A robot's face screen must be held by the frame, because the head's thin moulded shell is not accurate enough. This bracket joins the two.

Datum: the top of a level head plate, at the row of two M5 screws that hold the plate on its masts. These stand 35 mm left and right of the middle and can clamp the bracket too.

- The screen's cradle has four bosses on a 75 × 75 mm square, for M4 screws that are driven from the front. Their ends lie in an upright plane 70.5 mm ahead of the datum, with the middle of the square 63 mm below it.
- A video plug needs a 30 mm hole in the middle.
- The inner face of the shell is 2 mm ahead of the boss plane and must not be touched.
- Someone may push the screen's middle with 40 N.
- No adjustment at assembly. 40 a year.

The task is to reach forward and down from two screws and stay stiff under a push. One bend in 3 mm 5052 sheet does it, cut by laser.

The bracket is 100 mm wide, which leaves 12.5 mm beside the 75 mm pattern. Its level part lies on the head plate with two round 5.5 mm holes. Round holes fix the screen's place, so nothing is set by hand. The front leg has four 5.4 mm holes for M4 clinch nuts, since nobody can hold a nut inside the head, and the 30 mm cable hole.

A 40 N push bends the level part with about 40 × 63 = 2.5 Nm. That turns it by 2,500 × 69 / (70,000 × 225) = 0.011 rad, or 0.7 mm at the screen. The leg's own bending adds 0.2 mm. The total of 0.9 mm moves the bracket away from the shell's inner face, so the two don't touch.

The part in CadQuery (millimetres):

```python
"""Display bracket, its X pointing forward from the datum. Its place is fixed by the masts' screws, and it stands clear of the shell."""

import cadquery as cq

WALL = 3.5
SHELL_GAP = 2  # at least, where a moulded shell laps another piece
FACE_RECESS = (86, 1057, 183, 128, 8, 12)
EAR_Y = -10

CLEAR = {2.5: 2.9, 3: 3.4, 4: 4.5, 5: 5.5, 6: 6.6}  # clearance holes
CLINCH_D = {4: 5.4, 5: 6.4}
PANEL_T = 3
MASTS, HEAD_PLATE_TOP = [(-35, EAR_Y), (35, EAR_Y)], 1120
VESA, SCREEN_CABLE_D = 75, 30  # VESA 75 display mount; an HDMI plug passes the hole
BOSS_H = WALL + 2 * SHELL_GAP
DISPLAY_W = 100

FACE_BACK = FACE_RECESS[0] + SHELL_GAP

DISPLAY_REACH, DISPLAY_DROP = FACE_BACK - BOSS_H + EAR_Y, FACE_RECESS[1] - HEAD_PLATE_TOP
DISPLAY_PROFILE = [
    (-14, 0),
    (-14, PANEL_T),
    (DISPLAY_REACH, PANEL_T),
    (DISPLAY_REACH, DISPLAY_DROP - 50),
    (DISPLAY_REACH - PANEL_T, DISPLAY_DROP - 50),
    (DISPLAY_REACH - PANEL_T, 0),
]

# bent at an inner radius of one thickness
folded = (
    cq.Workplane("XZ")
    .polyline(DISPLAY_PROFILE)
    .close()
    .extrude(DISPLAY_W / 2, both=True)
    .edges(cq.selectors.NearestToPointSelector((DISPLAY_REACH, 0, PANEL_T)))
    .fillet(2 * PANEL_T)
    .edges(cq.selectors.NearestToPointSelector((DISPLAY_REACH - PANEL_T, 0, 0)))
    .fillet(PANEL_T)
)

masts = (
    cq.Workplane("XY", origin=(0, 0, PANEL_T))
    .pushPoints([(0, x) for x, _ in MASTS])
    .circle(CLEAR[5] / 2)
    .extrude(-PANEL_T)
)

screen = cq.Workplane("YZ", origin=(DISPLAY_REACH, 0, DISPLAY_DROP))
screen_holes = screen.rarray(VESA, VESA, 2, 2).circle(CLINCH_D[4] / 2).extrude(-PANEL_T)
cable_hole = cq.Workplane(screen.plane).circle(SCREEN_CABLE_D / 2).extrude(-PANEL_T)

result = folded.cut(masts).cut(screen_holes).cut(cable_hole)
```
